- Front wall and floor of a mower's rear electrics bay, welded between side plates 590.5 mm apart. 500 a year; carries 3.5 kg, shaken.
- Datum: centreline, wall's front face, floor's underside (x left, y back, z up; mm). Rear cover: top z 273, back y 169.
- Units behind the wall, two M4 screws each, x/z/half-span: ±98/208/81, −226/180/29, 140/60/32, 52/96/27, 236/180/30, 194/93/30, 205/35/30, 0/129/30.
- 30 mm grommets for 2 mm sheet: ±253/238, ±253/100, ±270/25, −215/46. Aerial, 6.35 mm: −249/209.
- Floor, y 105: 120 mm air filters at x ±220, M4 on 105 mm squares, the right one screwed from below; case screws x ±107. Socket screws: x 137, y 95 and 153.
- At the floor, the cover's ribs come forward to y 143 and reach 7 mm in from each side plate.
- Also welded to it, over the full width: a brace of 19 mm square tube on the wall's front, its middle at z 151, and a cross member of 51 × 19 mm tube under the floor, from y −3 to 47.

Wall and floor are one S235 sheet of 2.28 mm with a single fold, so the corner has no seam to leak. The sheet also suits the 2 mm grommets. At 590.5 mm wide it meets both side plates for welding.

Loose nuts would need holding in front of the wall and under the floor. So 26 holes of 5.4 mm take self-clinching M4 nuts: 18 in the wall and 8 in the floor. The right-hand filter has four plain 4.5 mm holes instead, because its screws come from below.

Under each filter are nine slots of 92 × 6 mm, about 4,900 mm² of opening. They face the ground, away from rain.

The rear corners are notched 9 × 28 mm to pass the cover's ribs. The wall stops 4 mm under the cover's top line. The wall has no spare holes: with nothing run through them, they would stand open and let water and dust into the bay.

All openings are laser-cut in the flat. The nuts are pressed in before welding, and their threads masked for powder coating.

The model, in CadQuery:

```python
"""Box, in the machine's coordinates: the wall's front face lies at y = 296 and the floor's underside at z = 289."""

import cadquery as cq

SIDES = (1, -1)  # left, right
BOX_T = 2.28
PLATE_T = 4.76
CLEAR = {3: 3.4, 4: 4.5, 6: 6.6, 8: 9, 10: 11, 12: 13}  # clearance holes by thread
CLINCH = {4: (5.4, 7.9, 2), 6: (8.7, 11, 4)}
HALF = 300  # over the side plates
INNER = HALF - PLATE_T
TOP_Z = 562
TAIL_Y = 465
BOX_Y, BOX_FLOOR, BOX_R = 296, 289, 2.28
BOX_NOTCH = (9, 28)  # for the cover's ribs
GROMMET_HOLE, GROMMET_X, GROMMET_Z = 30, 253, (527, 389)
BATTERY_GROMMET, GENERATOR_GROMMET = (270, 314), (-215, 335)
GROMMETS = [(s * x, z) for x, z in (*[(GROMMET_X, z) for z in GROMMET_Z], BATTERY_GROMMET) for s in SIDES] + [GENERATOR_GROMMET]
AERIAL_HOLE = (-249, 498, 6.6)
UNITS = {"left controller": (98, 497, 81), "right controller": (-98, 497, 81), "receiver": (-226, 469, 29), "contactor": (140, 349, 32), "relay": (52, 385, 27),
         "solenoid": (236, 469, 30), "control fuse": (194, 382, 30), "plus bar": (205, 324, 30), "minus bar": (0, 418, 30)}
CASE_EAR = 107
FLOOR_Y, AIR_X = 401, 220  # on the floor: the case in the middle, filter, regulator and fan on the right, and the outlet's filter on the left
FAN_HOLES = 105
LOUVRE = (92, 6, 10, 9)
PANEL_PLUG_AT = (137, 420, 29)


def grid(spans, at=(0, 0)):
    return [(at[0] + a * spans[0] / 2, at[1] + b * spans[1] / 2) for a in SIDES for b in SIDES]


def unit_screws():
    return [(x + s * span, z) for x, z, span in UNITS.values() for s in SIDES]


def louvres():
    """The middle of each air slot in the floor, under the two filters."""
    return [(s * AIR_X, FLOOR_Y + (k - (LOUVRE[3] - 1) / 2) * LOUVRE[2]) for s in SIDES for k in range(LOUVRE[3])]


def air_screws(s):
    """The corners of the outlet's filter (1), or of the inlet's filter, the regulator and the fan (-1)."""
    return grid((FAN_HOLES, FAN_HOLES), (s * AIR_X, FLOOR_Y))


def case_screws():
    """Of the board's case and of the panel's socket."""
    return [(s * CASE_EAR, FLOOR_Y) for s in SIDES] + ears(*PANEL_PLUG_AT)


def ears(x, y, span):
    return [(x, y + s * span) for s in SIDES]


# the folded sheet
box = (
    cq.Workplane("YZ")
    .moveTo(BOX_Y, TOP_Z - 4)
    .lineTo(BOX_Y, BOX_FLOOR + BOX_T + BOX_R)
    .tangentArcPoint((BOX_T + BOX_R, -BOX_T - BOX_R))
    .lineTo(TAIL_Y - 3, BOX_FLOOR)
    .lineTo(TAIL_Y - 3, BOX_FLOOR + BOX_T)
    .lineTo(BOX_Y + BOX_T + BOX_R, BOX_FLOOR + BOX_T)
    .tangentArcPoint((-BOX_R, BOX_R))
    .lineTo(BOX_Y + BOX_T, TOP_Z - 4)
    .close()
    .extrude(INNER, both=True)
)

# holes in the bulkhead
box = (
    box.copyWorkplane(cq.Workplane("XZ", origin=(0, BOX_Y, 0)))
    .pushPoints(GROMMETS)
    .circle(GROMMET_HOLE / 2)
    .cutBlind(-BOX_T)
    .pushPoints([AERIAL_HOLE[:2]])
    .circle(AERIAL_HOLE[2] / 2)
    .cutBlind(-BOX_T)
    .pushPoints(unit_screws())
    .circle(CLINCH[4][0] / 2)
    .cutBlind(-BOX_T)
)

# air slots, holes and notches in the floor
box = (
    box.copyWorkplane(cq.Workplane("XY", origin=(0, 0, BOX_FLOOR)))
    .pushPoints(louvres())
    .slot2D(*LOUVRE[:2])
    .cutBlind(BOX_T)
    .pushPoints(air_screws(1) + case_screws())
    .circle(CLINCH[4][0] / 2)
    .cutBlind(BOX_T)
    .pushPoints(air_screws(-1))
    .circle(CLEAR[4] / 2)
    .cutBlind(BOX_T)
    .pushPoints([(s * INNER, TAIL_Y - 3) for s in SIDES])
    .rect(2 * BOX_NOTCH[0], 2 * BOX_NOTCH[1])
    .cutBlind(BOX_T)
)

result = box
```
